Measured from a point 0.2 mm behind the middle of the hood's top rear edge on a 1:87 bulldozer model, the hood runs 28 mm forward, falls by 4.5° and widens from 11.6 to 18.3 mm over the first 10.4 mm. We need the black cover that lies on it, 20,000 a year, and that holds five fittings upright. Two air cleaners with 2.2 mm bores, 2.2 mm deep, stand 7 mm forward and 3 mm to each side, with their feet 1.2 mm above the datum. Two exhaust stacks, 2.6 mm thick with 1.6 mm pegs 2.9 mm long, stand at 14.8 and 6.1 mm, 0.7 mm above it, and their pegs go on into 1.8 mm holes in the hood. A bar handle of 1.2 mm wire size has its legs at 18 and 21 mm, 7.2 mm to the left. The hood has one more hole, 1.3 mm wide, on the centre line at 21.4 mm; the cab ends 0.2 mm behind the datum.

A cover in a second colour is cheapest as its own moulding, because the hood then needs no masking. Black ABS, coloured through, does it.

The plate is 1.3 mm thick and follows the hood's 4.5° slope. Its outline follows the hood's sides, and its edges lean in by 10° toward the top, which frees the mould.

The fittings must stand upright on a sloping plate, so each air cleaner and stack gets a round boss with a level top. The air cleaners sit on 4.6 mm bosses with spigots 2 mm thick and 1.6 mm high. The stacks sit on 3.6 mm bosses with 1.8 mm through holes, so their pegs also reach the hood and help to place the cover. The handle's legs drop into 1.4 mm holes.

A 1.1 mm peg on the centre line enters the hood's own hole. Bosses, holes and peg all run straight up and down, along the mould's pull, so no slide is needed.

CAD program (CadQuery, mm):

```python
"""Hood top. x is forward, y to the left and z up; the point that the brief measures from is at (28.6, 0, 36.8)."""

from math import radians, tan
import cadquery as cq

BAR = 1.2
PEG, BIG_PEG, PLAY = 1.1, 1.6, 0.2  # glued pegs, and the play in their holes
BIG_SOCKET = BIG_PEG + PLAY
HOOD_X = 28.6
HOOD_Z = 36.8
HOOD_SLOPE = 4.5
STACK = (43.4, 6.1)
CLEANER = (35.6, 3)
HANDLE = (46.6, 7.2)
SIDES = (-1, 1)


def hood_z(x):
    return HOOD_Z - (x - HOOD_X) * tan(radians(HOOD_SLOPE))


def post(x, y, diameter, start, end):
    """An upright cylinder from the height start to the height end."""
    return cq.Workplane("XY", origin=(x, y, start)).circle(diameter / 2).extrude(end - start)


CLEANER_Z, STACK_Z, HANDLE_W = 38, 37.5, 3

outline = (
    cq.Sketch()
    .polygon([(0.2, -5.7), (10.5, -9.1), (25, -9.1), (25, 9.1), (10.5, 9.1), (0.2, 5.7), (0.2, -5.7)])
    .vertices("<X")
    .fillet(1)
    .reset()
    .vertices(">X")
    .fillet(1.5)
    .reset()
)
plate = cq.Workplane("XY").placeSketch(outline).extrude(1.3, taper=10).faces(">Z").edges().fillet(0.6)
panel = (
    cq.Workplane("XY", origin=(0, 0, 1))
    .center((18.5 + 23.8) / 2, 0)
    .rect(23.8 - 18.5, 11)
    .extrude(0.7)
    .edges("|Z")
    .fillet(1)
    .faces(">Z")
    .edges()
    .fillet(0.3)
)

top = plate.union(panel).rotate((0, 0, 0), (0, 1, 0), HOOD_SLOPE).translate((HOOD_X, 0, HOOD_Z))
for s in SIDES:
    x, y = CLEANER[0], s * CLEANER[1]
    top = top.union(post(x, y, 4.6, hood_z(x) + 0.6, CLEANER_Z))
    top = top.union(post(x, y, 2, CLEANER_Z, CLEANER_Z + 1.6))
    x, y = STACK[0], s * STACK[1]
    top = top.union(post(x, y, 3.6, hood_z(x) + 0.6, STACK_Z).faces(">Z").edges().fillet(0.3))
    top = top.cut(post(x, y, BIG_SOCKET, 33, 40))
top = top.union(post(50, 0, PEG, hood_z(50) - 1.2, hood_z(50) + 0.5))
for x in (0, HANDLE_W):
    top = top.cut(post(HANDLE[0] + x, HANDLE[1], BAR + PLAY, 33, 40))

result = top
```
